To free a tube from its socket, a fitter presses a horseshoe tool against a sliding sleeve around the tube. Please design that sleeve.

Zero is the sleeve's outer face at rest; depths count inward. The tube is 28.58 mm. The sleeve slides in a fixed ring with a 31.9 mm bore. That ring's front is at 3.2 mm. Its bore ends in a shoulder at 6.7 mm, behind which there is 33.4 mm of room. The sleeve must not fall out past it.

Spring teeth hold the tube. Their outer side slopes from 17.4 mm radius at 9.7 mm deep to 14 mm radius at 12.6 mm. At rest the sleeve must leave them alone. Pressed, it has to reach 12.5 mm near the tube to spread them, with up to 145 N. It goes in from behind, before the fixed ring is fitted. Wet, up to 80 °C; 200,000 a year.

A sleeve that slides in plastic and gets wet suits acetal, moulded with 0.6° of draft. The bore is 28.9 mm at its narrowest, so it also guides the tube towards the teeth. The outside is 31.6 mm, 0.15 mm a side clear of the fixed ring.

A 33 mm barb starts at 6.7 mm and catches 0.55 mm a side behind the shoulder. Since the sleeve goes in from behind, the barb need not snap through, and its land can be square.

The sleeve is 11 mm long. At rest its nose stays about 0.7 mm short of the free teeth, so they can bite undisturbed. A push of 1.5 mm brings it to 12.5 mm. The nose narrows to 0.5 mm, so that it presses close to the tube, near the teeth's tips, where they spread most easily. Its face stands 3.2 mm proud, so 1.7 mm still shows when pressed.

CAD program (FreeCAD, mm):

```python
"""Collar."""

from math import radians, tan
import FreeCAD as App
import Part
from FreeCAD import Vector

DRAFT = tan(radians(0.6))  # moulded rings
EDGE = 0.2
COLLAR_D, GUIDE_D = 31.6, 28.9
COLLAR_L = 11
COLLAR_TIP = 0.5
BARB_D, BARB_AT, BARB_LAND = 33, 6.7, 0.8

bore, barb = GUIDE_D / 2, BARB_D / 2
foot_in = bore + DRAFT * COLLAR_L
foot_out = COLLAR_D / 2 - DRAFT * BARB_AT
section = Part.makePolygon([
    Vector(foot_in + EDGE, 0, 0),
    Vector(foot_out - EDGE, 0, 0),
    Vector(foot_out + DRAFT * EDGE, 0, EDGE),
    Vector(COLLAR_D / 2, 0, BARB_AT),
    Vector(barb, 0, BARB_AT),
    Vector(barb, 0, BARB_AT + BARB_LAND),
    Vector(bore + COLLAR_TIP, 0, COLLAR_L),
    Vector(bore, 0, COLLAR_L),
    Vector(foot_in - DRAFT * EDGE, 0, EDGE),
    Vector(foot_in + EDGE, 0, 0),
])
collar = Part.Face(section).revolve(Vector(0, 0, 0), Vector(0, 0, 1), 360)

result = collar
Part.show(result)
```
